Clothes weighing 10 kg lie on this panel, in a drawer that measures 718 mm across and 343 mm front to back inside. All four walls have a groove 6.5 mm wide and 6 mm deep to hold it. A bearer 40 mm wide runs front to back under the middle, level with the grooves' lower faces. The buyer slides the panel in from the rear, before the drawer's back goes on. Clothes must not snag on it or take up stain. There are three drawers to a dresser, which makes 60,000 panels a year.

A smooth, cheap sheet is wanted, so I take 6 mm MDF, painted. It enters the 6.5 mm grooves with 0.5 mm to spare for paint and for easy sliding.

The panel is 728.8 x 353.8 mm. That leaves 0.6 mm to the bottom of each groove, so the drawer's joints can close fully, and 5.4 mm of the panel still lies in the groove on every side.

For the load I ignore the bearer and let the sheet span 343 mm from front to back. Ten kilograms spread over the floor is 400 N/m², which gives about 1 MPa and a sag of 1.6 mm. The bearer then divides the floor into two nearly square bays and cuts the sag further, which helps because MDF creeps under a load that stays for months. A plain rectangle, sawn from sheet, is all that is needed.

The model, in OpenSCAD:

```openscad
// Drawer bottom.

$fn = 96;

PANEL = 6;
GROOVE_DEEP = 6;
PANEL_PLAY = 0.6;
WALL = 15;
BOX_L = 343;
SLIDE_T = 13;
BATTEN_X = 387;
BOX_OUT = BATTEN_X - SLIDE_T;
BOX_IN = BOX_OUT - WALL;

translate([0, 0, PANEL / 2])
    cube([
        2 * (BOX_IN + GROOVE_DEEP - PANEL_PLAY),
        BOX_L + 2 * (GROOVE_DEEP - PANEL_PLAY),
        PANEL
    ], center = true);
```
